This is the cold chamber in which a centrifuge's rotor turns, and its outside carries a soldered cooling coil. Measured from the spin axis and the chamber's floor, the swinging carriers reach a radius of 212 mm and need 10 mm of air beyond it, the coil of 7.94 mm tube touches a straight wall from 50 to 178 mm up and, with 1.2 mm of tape, must pass a ledge of 236.9 mm radius, the lid's seal presses on a flat rim at 199.5 mm between radii of 231 and 242 mm, and the motor, whose lugs reach a radius of 90 mm, lifts out through the floor, where a rubber boot grips the edge. Foam backs the bowl and a separate guard stops fragments, so it bears only light loads, but it meets condensation, spilt samples, detergent and 70% ethanol; 2,000 are made a year.

The carriers and the ledge outside leave little choice of radius: at least 222 mm inside, and at most about 227.8 mm outside. I take 225 mm inside with a 1.21 mm wall, which gives the carriers 13 mm of air.

304 stainless withstands spills and ethanol and takes solder for the coil. A round, open shape at 2,000 a year suits spinning, which needs only a simple former. The inside is then polished for wiping.

The floor meets the wall in a 48 mm radius. That is easy to spin and leaves no corner for dirt. It ends 48 mm up, just below the coil's first turn at 50 mm; a radius over 50 mm would lift the lowest turn off the metal.

The rim turns outward to a radius of 243 mm. After its bend it is flat from 231.2 mm, so the seal's foot lies on flat metal. The floor's hole has a radius of 94 mm, 4 mm more than the motor's lugs.

CAD program (CadQuery, mm):

```python
"""Bowl. The spin axis is z, and the chamber's floor lies at z = 100, so heights here are 100 more than those above the floor."""

import cadquery as cq

BOWL_R, BOWL_Z, BOWL_T, BOWL_CORNER, BOWL_HOLE, BOWL_RIM = 225, 100, 1.21, 48, 94, 299.5
GUARD_TOP = BOWL_RIM - BOWL_T
BOWL_EDGE = 243

# centres of the bottom corner and of the rim's bend
CORNER_X, CORNER_Z = BOWL_R - BOWL_CORNER, BOWL_Z + BOWL_CORNER
BEND_X, BEND_Z = BOWL_R + BOWL_T + 5, GUARD_TOP - 5

result = (
    cq.Workplane("XZ")
    .moveTo(BOWL_HOLE, BOWL_Z)
    .lineTo(CORNER_X, BOWL_Z)
    .tangentArcPoint((BOWL_R, CORNER_Z), relative=False)
    .lineTo(BOWL_R, BEND_Z)
    .tangentArcPoint((BEND_X, BOWL_RIM), relative=False)
    .lineTo(BOWL_EDGE, BOWL_RIM)
    .lineTo(BOWL_EDGE, GUARD_TOP)
    .lineTo(BEND_X, GUARD_TOP)
    .tangentArcPoint((BOWL_R + BOWL_T, BEND_Z), relative=False)
    .lineTo(BOWL_R + BOWL_T, CORNER_Z)
    .tangentArcPoint((CORNER_X, BOWL_Z - BOWL_T), relative=False)
    .lineTo(BOWL_HOLE, BOWL_Z - BOWL_T)
    .close()
    .revolve(360, (0, 0, 0), (0, 1, 0))
)
```
